- Fixed contact of a motor switch, with the terminal for its wire: 400 V, 10 A, 500,000 operations.
- Datum: the screw's axis and the top face under the wire.
- M3 × 8 screw with a 6.8 mm square clamp washer; wire of 1 to 2.5 mm².
- It is pushed into the plastic case from outside, along grooves 8.62 mm apart at their bottoms and 1.6 mm high.
- A wall stands 4.3 mm inward, with an opening 4.85 mm wide, from 1.6 mm below the top face to 1 mm above it.
- A silver-nickel tip, 4 mm across and 0.8 mm thick, is welded on top, 12 mm inward. A bridge presses there with up to 1.1 N.
- Moving parts begin 17 mm inward.
- The case has a sill 3.4 mm below the top face. The screw's end reaches down behind it and holds a 50 N pull on the wire.
- Up to 40 °C, sometimes humid.
- 800,000 a year.

One strip from screw to tip avoids a joint in the 10 A path. With 800,000 a year it suits a progressive die. Brass conducts well enough and takes a thread; silver plating, put on after the tip is welded, keeps the clamping face from tarnishing to a poor contact.

The tongue is 4.6 mm wide, to pass the wall with its tip, and 1.6 mm thick. It carries 10 / (4.6 × 1.6) = 1.4 A/mm². It ends 14.5 mm from the screw, 0.5 mm beyond the tip and 2.5 mm short of the moving parts.

The pad is 8.7 × 7.8 mm and holds the whole clamp washer. It is 0.08 mm wider than its grooves, so it stays in place until the screw is fitted. After that the screw's end behind the sill takes the pull, and the strip needs no fastening of its own.

A collar drawn 1.4 mm down lengthens the thread to 3 mm, six turns. It still slides over the sill with 0.4 mm to spare.

The part in build123d (millimetres):

```python
"""Main contact."""

from build123d import *

PLAY = 0.25
SEAT = 0.05
SCREW_D = 20
STRIP_T, PAD_W, PAD_L, TONGUE_W, CORNER_R, COLLAR_H = 1.6, 8.7, 7.8, 4.6, 0.8, 1.4
THREAD = 3
MAIN_TIP = 4
MAIN_TIP_D = 8
MAIN_CONTACT = (PAD_W, PAD_L, TONGUE_W, SCREW_D - MAIN_TIP_D + MAIN_TIP / 2 + 2 * PLAY)


def terminal_strip(pad_w, pad_l, tongue_w, length):
    """A pad with a tapped collar under it and a tongue toward +y; its top is z = 0."""
    with BuildPart() as strip:
        with BuildSketch() as outline:
            RectangleRounded(pad_w, pad_l, CORNER_R)
            Rectangle(tongue_w, length, align=(Align.CENTER, Align.MIN))
            fillet(outline.vertices().filter_by_position(Axis.X, -tongue_w / 2 - SEAT, tongue_w / 2 + SEAT), CORNER_R)
        extrude(amount=-STRIP_T)
        with BuildSketch():
            Circle((THREAD + STRIP_T) / 2)
        extrude(amount=-STRIP_T - COLLAR_H)
        Hole(THREAD / 2)
    return strip.part


result = terminal_strip(*MAIN_CONTACT)
```
